Seal a control unit to the front of a cabinet door, to IP65, outdoors. The door has a 174 x 126 mm cutout.

Sizes are centred on the unit. Its body is 173 x 125 mm with 5 mm corner radii and can shift 0.5 mm either way in the cutout. Round the body, behind the flange, runs a groove 4.1 mm deep; its outer wall is a skirt, 187.5 x 139.5 mm inside, which ends up touching the door. Four clamps pull the flange down with 190 N each, two on each long side at x = ±45 mm and none on the short sides. Aim for 25 to 40% squeeze when the skirt touches. The seal must stay in the groove while the unit is handled before fitting. One per unit, 20,000 a year.

With no clamps on the short sides the seal has to be soft, or it would push the door away there. I choose closed-cell EPDM sponge, which also stands weather.

A thickness of 6 mm in the 4.1 mm groove gives 1.9 / 6 = 32% squeeze, near the middle of the range. The ring covers about 3,640 mm², so at some 0.03 MPa it takes about 110 N of the 760 N available, and the skirt carries the rest.

The ring is 6 mm wide, as wide as it is thick, so it does not tip over. Even with the body pushed into one corner of the cutout, 5 mm still lies on the door along the sides, and 2.5 mm at the opposite corner if the cutout has square corners. About 1.2 mm is left to the skirt for the sponge to bulge into.

It is cut in one piece on a steel-rule die, because a ring made of strips would have joints to leak. Its inside fits the body, which locates it, and an adhesive back holds it in the groove.

The model, in FreeCAD:

```python
"""Gasket."""

import FreeCAD as App
import Part
from FreeCAD import Vector

BODY_W, BODY_L, BODY_R = 173, 125, 5  # for a door cutout of 174 x 126
GASKET_T, GASKET_W = 6, 6  # soft EPDM sponge (ASTM D1056 2A1), squeezed to the depth of its groove by about 110 N


def rounded_block(width, length, radius):
    block = Part.makeBox(width, length, GASKET_T, Vector(-width / 2, -length / 2, 0))
    uprights = [e for e in block.Edges if e.BoundBox.ZLength > GASKET_T / 2]
    return block.makeFillet(radius, uprights)


opening = rounded_block(BODY_W, BODY_L, BODY_R)

gasket = rounded_block(
    BODY_W + 2 * GASKET_W, BODY_L + 2 * GASKET_W, BODY_R + GASKET_W
).cut(opening)

result = gasket
Part.show(result)
```
